- Keeps a drone's removable wing or tail panel from sliding off its carrying tubes. The tubes take the bending.
- Datum: the seat on the fuselage, 0, measured outward along the stud.
- The skin round the seat has a 10.5 mm hole, and its outside is at 1.4 mm.
- The panel's socket has a 6.5 mm bore from 1.9 to 14.9 mm.
- An M3 thumb screw with a nylon locking patch crosses the bore at 9.9 mm. Its tip stops 2 mm from the stud's axis.
- Behind the seat, on wings: 6 mm of plywood, a 0.8 mm washer and a 5 mm M4 lock nut. On tails: an M4 insert in a hole 14 mm deep.
- Pull: a wing with its lift unit, about 2.7 kg at 3.8 g, so 100 N.
- Handled outdoors, often rigged.
- 600 a year.

One stud has to suit both kinds of seat, so the M4 end is 13 mm long: enough for plywood, washer and nut (11.8 mm), and short of the 14 mm hole in the tail.

It is turned from stainless steel 303, which cuts freely and resists rust where hands and dew reach it. A 10 mm flange, 1.2 mm thick, sits inside the skin's hole and stays below the surface.

The 6 mm shank has 0.5 mm of play in the socket. Its groove is centred 9.9 mm from the seat, 4 mm across at the bottom and 3.4 mm wide. An M3 tip therefore drops in with 0.4 mm to spare, and the groove's flank stops the panel. The end is chamfered by 1 mm to find the bore.

The thinnest section is the 3 mm relief behind the flange: 100 N on 7 mm² is 14 MPa. But the screw holds the groove on one side only, about 2.5 mm off the axis. If the relief takes all of that bending, 250 N mm on a section modulus of 2.65 mm³ adds 94 MPa. The total of 108 MPa is still under half the yield strength of 303, about 240 MPa.

The screw's tip meets the groove's floor, so it is turned in only until it touches, and its nylon patch keeps it there. Screwed down hard, it pushes the stud sideways 9.9 mm from the seat: should the flange be loose, some 60 N would bend the relief for good. A slot in the end, 1.5 mm wide, takes a screwdriver.

CAD program (CadQuery, mm):

```python
"""Lock stud. Stands out of a shoulder; the lock screw's tip drops into its groove."""

import cadquery as cq

HULL_WALL = 1.3
BOND = 0.1
ROOT_GAP = 0.5
STUD_D = 6
STUD_LENGTH = 14.5
STUD_THREAD = 13
STUD_GROOVE = (4, 3.4)
LOCK_AT = 8
STUD_SLOT, STUD_RELIEF, STUD_FLANGE = (1.5, 1.2), (3, 2), (10, 1.2)
SHOULDER_FACE = -ROOT_GAP - HULL_WALL - BOND


def turned(*profile):
    """A body of revolution about z, from (radius, z) corners."""
    return cq.Workplane("XZ").polyline(profile).close().revolve(360, (0, 0, 0), (0, 1, 0))


def stud_profile():
    groove, r = LOCK_AT - SHOULDER_FACE, STUD_D / 2
    (d, width), (core, relief), (flange, thick) = STUD_GROOVE, STUD_RELIEF, STUD_FLANGE
    return [(0, -STUD_THREAD), (1.5, -STUD_THREAD), (2, 0.5 - STUD_THREAD), (2, -relief), (core / 2, -relief), (core / 2, 0),  # M4
            (flange / 2, 0), (flange / 2, thick), (r, thick),
            (r, groove - width / 2), (d / 2, groove - width / 2), (d / 2, groove + width / 2), (r, groove + width / 2), (r, STUD_LENGTH - 1), (r - 1, STUD_LENGTH), (0, STUD_LENGTH)]


slot_width, slot_depth = STUD_SLOT
slot = (
    cq.Workplane("XY", origin=(0, 0, STUD_LENGTH))
    .rect(2 * STUD_D, slot_width)
    .extrude(-slot_depth)
)
stud = turned(*stud_profile()).cut(slot)

result = stud
```
